- Keeps the free ends of two swinging switch blades apart, so that they meet their fixed contact, and takes the landing when they close.
- Datum: the blades' middle, x toward the contact, z up. The blades' inner faces are 52 mm apart when clamped.
- Carried by a 9.9 mm pin at x = 80 and a 10 mm bolt at x = 117, both at z = 0.
- Lands on a fixed 16 mm pin that runs along x from 109 to 128, its top at z = -18; about 270 N.
- The fixed contact starts at x = 128.
- A catch's tail, 5 mm wide, lies below, from z = -18 to -11, and ends at x = 116.
- A 10 mm spring, 19 mm long, stands on that tail at x = 96 and pushes up against this part.
- 900 a year.

The block is 51.8 mm wide, 0.2 mm less than the blades' gap. Clamped blades therefore press on the contact and not on the spacer; off the contact, they close onto it and stay spread.

It runs from x = 70 to 126, over both pins, and ends 2 mm before the contact. The underside lies at z = -9, which leaves 2 mm above the catch's tail. Only past x = 118 does a nose reach down to z = -18 and land on the fixed pin, beyond the tail's end.

The spring sits in a 12 mm pocket from below, with its floor at z = 8, so 5 mm of metal remains above it. Both pin holes are 10.2 mm.

Brass mills quickly and slides on copper without scoring it. All faces that set a position are milled from one zero.

The part in CadQuery (millimetres):

```python
"""Jaw spacer. Keeps the blades' mouth open, seats the catch spring and lands on the stop pin.

Drawn with y up, which is the brief's z; z runs across the blades here, from midway between them.
"""

import cadquery as cq

edge_radius = 2
blade_gap = 52
tie_x = 117
guide_d = 10
catch_tail = 7
block_from, block_to, block_step, block_pin_x = 70, 126, 118, 80
block_top, block_under, block_nose = 13, -9, -18
spring_x = 96
spring_fitted = 19
spring_pocket = 12
spring_z = block_nose + catch_tail
free = 0.2

block = (
    cq.Workplane("XY")
    .polyline([(block_from, block_under), (block_step, block_under), (block_step, block_nose), (block_to, block_nose),
               (block_to, block_top), (block_from, block_top)])
    .close()
    .pushPoints([(block_pin_x, 0), (tie_x, 0)])
    .circle((guide_d + free) / 2)
    .extrude((blade_gap - free) / 2, both=True)
    .edges("|Z").edges(">Y")
    .chamfer(edge_radius)
)

pocket = (
    cq.Workplane("XZ", origin=(spring_x, spring_z + spring_fitted, 0))
    .circle(spring_pocket / 2)
    .extrude(spring_fitted)
)

result = block.cut(pocket)
```
